This part stops the spool of a 50 mm strap ratchet from running back. Measure from the spool's axis, and sideways from the middle.

It slides radially in closed slots in two frame cheeks (26 to 29 mm sideways), which run from 18 to 63 mm; their width will follow your part. It drops into two toothed wheels (29.3 to 33.8 mm sideways), with roots at 21 mm and tips at 25 mm. Each tooth pushes with 12 kN, square to the slide. Cams on the handle arms (34.1 to 37.1 mm sideways) lift its front edge to 28 mm. When the handle is shut, lugs on the arms stand at 51.5 mm and must keep it from leaving the teeth.

Between the cheeks, webbing winds up to 35 mm radius. A coil spring, 11.2 mm inside and 13 mm outside, presses the part inward from a seat at 70 mm; the seat is 3 mm thick and can have an eye. Leave the spring 13 mm when lifted. Wet, salty use; 200,000 a year.

A flat plate can serve cheeks, wheels and cams at once, so I blank it in one stroke from 4 mm 42CrMo4, harden it to 50 HRC, tumble it and coat it with zinc flake. Electroplated zinc would bring in hydrogen, which can crack steel this hard under load. The tooth load lies outboard of the cheek and twists the nose. Stiffness goes with the cube of thickness, so 4 mm is 2.4 times as stiff as 3 mm.

The plate is 78 mm wide, which carries its wings past the arms. They are 28.5 mm long: seated, they end at 49.5 mm, so the lugs allow 2 mm of the 4 mm needed to escape. Lifted, they leave the spring 13.5 mm.

Between the noses a recess 14 mm deep keeps the plate 35 mm from the axis when seated. It is 50 mm wide, so full webbing may brush the noses.

The 9 mm tail fits inside the spring. At 51.5 mm overall length its round end still sits 2.5 mm into the seat's eye when the pawl holds.

The model, in CadQuery:

```python
"""Holding pawl. Y runs outward from its front edge, which lies 21 mm from the spool's axis when seated."""

import cadquery as cq

CORNER_R = 1.5
CLEAR_W = 52                            # takes 50 mm webbing
HOLD_T = 4
HOLD_W = 78
HOLD_WING = 28.5
HOLD_RECESS, RECESS_R = 14, 3
TAIL_W, HOLD_L = 9, 51.5                # the round-ended tail stays in the seat when the pawl holds
CHEEK_X = CLEAR_W / 2

recess = (
    cq.Workplane("XY")
    .box(2 * (CHEEK_X - 1), HOLD_RECESS, HOLD_T, centered=(True, False, True))
    .edges("|Z and >Y")
    .fillet(RECESS_R)
)

tail = (
    cq.Workplane("XY")
    .moveTo(-TAIL_W / 2, HOLD_WING)
    .lineTo(-TAIL_W / 2, HOLD_L - TAIL_W / 2)
    .threePointArc((0, HOLD_L), (TAIL_W / 2, HOLD_L - TAIL_W / 2))
    .lineTo(TAIL_W / 2, HOLD_WING)
    .close()
    .extrude(HOLD_T / 2, both=True)
)

# The mouth of the recess and the root of the tail
mouth = cq.selectors.BoxSelector((-CHEEK_X, -1, -HOLD_T), (CHEEK_X, 1, HOLD_T))
root = cq.selectors.BoxSelector((-TAIL_W, HOLD_WING - 1, -HOLD_T), (TAIL_W, HOLD_WING + 1, HOLD_T))

pawl = (
    cq.Workplane("XY")
    .box(HOLD_W, HOLD_WING, HOLD_T, centered=(True, False, True))
    .edges("|Z")
    .fillet(CORNER_R)
    .cut(recess)
    .union(tail)
    .edges("|Z")
    .edges(mouth)
    .fillet(1)
    .edges("|Z")
    .edges(root)
    .fillet(1)
)

result = pawl
```
